A 20 kg drone battery slides down into place from above, and this part guides and carries its rear end on the aircraft's right. It stands out from the vertical face of a frame beam, the datum, which is 70 mm high. Gussets 3 mm thick are glued on the beam's top and underside, their edges flush with that face; their play lets them stand up to 0.25 mm proud. The battery's middle lies 86.5 mm out, and its rear face passes 5 mm clear of the part; the guards at its corners stand 4.5 mm out from that face and pass only 0.5 mm clear. Two vertical ribs on that face, 10 mm wide and 12 mm tall, sit 37 mm either side of the middle. The battery's end rests 70 mm above the beam's mid-height. Carry 200 N there, which is half the pack at 2 g. Crews load it by hand outdoors, and 100 a year are needed.

At 86.5 mm out, 200 N bends the foot with 17 N m. Two M6 screws 46 mm apart see roughly 17.3/0.046 = 0.4 kN, which threads in a 14 mm thick foot take easily.

I mill it from 6061-T6, 118 mm long, 104 mm high and 22 mm thick. An 18 mm deep pocket leaves a 4 mm back wall inside a frame of ribs, with an 18 mm rail on top where the pack rests. The inner battery rib runs in a groove 10.8 mm wide and 7.5 mm deep, with 0.4 mm of play a side. The outer rib passes the bracket's end by 0.5 mm, so it needs no second groove.

Bevels 5 mm deep at the top lead the ribs in. Pocket and groove open to the same side.

From 33 mm above the beam's mid-height upward, the foot's face is milled back 1 mm to clear the upper gusset's edge. A face that ran straight on up would rock on a gusset that stands 0.25 mm proud, and the bracket's end would drop by about 0.4 mm.

CAD program (CadQuery, mm):

```python
"""Mirrored rear bracket."""

import cadquery as cq

ARM_Z = 644  # the beam's mid-height above the floor; z = 0 here
BEAM_W = 25
BEAM_H = 70
SIDE_X = 163
BATTERY_X = 262
BATTERY_Z = 456
CASE_L = 248
CASE_H = 244
GUIDE_X, GUIDE_W, GUIDE_H = 37, 10, 12  # the rear ribs are taller, so that a pack won't start the wrong way round
BLOCK_Z = 14
BRACKET_Y, BRACKET_T, BRACKET_L, BRACKET_WALL, BRACKET_FOOT = 129, 22, 118, 4, 14
BRACKET_TOP = BATTERY_Z + CASE_H + BLOCK_Z - ARM_Z
RELIEF_Z, RELIEF = 33, 1  # from this height up the foot's face stands back, clear of the upper gusset's edge
BRACKET_SCREWS = (-23, 23)
FUNNEL = 5

BRACKET_X = SIDE_X + BEAM_W / 2
BAY = BATTERY_X - BRACKET_X  # the battery's middle, from the bracket's foot
GROOVE_X = (BAY - GUIDE_X - GUIDE_W / 2 - 0.4, BAY - GUIDE_X + GUIDE_W / 2 + 0.4)
GROOVE_DEPTH = CASE_L / 2 + GUIDE_H + 0.5 - BRACKET_Y


def block(xs, ys, zs):
    return cq.Workplane("XY", origin=(xs[0], ys[0], zs[0])).box(
        xs[1] - xs[0], ys[1] - ys[0], zs[1] - zs[0], centered=False
    )


def funnels():
    """Spans in plan from which the bracket's top is bevelled: the inner rib's groove, the face, and the outer rib's way past the end."""
    return [
        (GROOVE_X, (-GROOVE_DEPTH, 10)),
        ((GROOVE_X[0], BRACKET_L + 10), (0, 10)),
        ((BRACKET_L, BRACKET_L + 20), (-GROOVE_DEPTH, 10)),
    ]


def bracket():
    """Stands out from a side beam along x; the battery slides down its face y = 0."""
    low, top = 1 - BEAM_H / 2, BRACKET_TOP
    side = [(0, low), (BRACKET_L - 20, low), (BRACKET_L, low + 20), (BRACKET_L, top), (0, top)]
    pocket = [
        (BRACKET_FOOT, low + 6),
        (BRACKET_L - 23, low + 6),
        (BRACKET_L - 6, low + 23),
        (BRACKET_L - 6, top - 18),
        (BRACKET_FOOT, top - 18),
    ]
    lower_corners = cq.selectors.BoxSelector(
        (BRACKET_L - 21, -BRACKET_T, low - 1), (BRACKET_L + 1, 0, low + 21)
    )

    part = (
        cq.Workplane("XZ")
        .polyline(side)
        .close()
        .extrude(BRACKET_T)
        .edges("|Y")
        .edges(lower_corners)
        .fillet(8)
        .edges("<X and >Z")
        .fillet(12)
    )
    part = part.cut(
        cq.Workplane("XZ")
        .polyline(pocket)
        .close()
        .extrude(BRACKET_T - BRACKET_WALL)
        .edges("|Y")
        .fillet(6.5)
    )
    part = part.cut(block(GROOVE_X, (-GROOVE_DEPTH, 1), (low - 1, top + 1)))
    part = part.cut(block((-1, RELIEF), (-BRACKET_T - 1, 1), (RELIEF_Z, top + 1)))

    for xs, ys in funnels():
        outline = cq.Sketch().rect(xs[1] - xs[0], ys[1] - ys[0]).vertices().fillet(1)
        part = part.cut(
            cq.Workplane("XY", origin=(sum(xs) / 2, sum(ys) / 2, top - FUNNEL))
            .placeSketch(outline)
            .extrude(FUNNEL + 0.3, taper=-45)
        )

    screws = (
        cq.Workplane("YZ", origin=(0, -BRACKET_T / 2, 0))
        .pushPoints([(0, z) for z in BRACKET_SCREWS])
        .circle(6 / 2)
        .extrude(BRACKET_FOOT)
    )
    return part.cut(screws)


result = bracket()
```
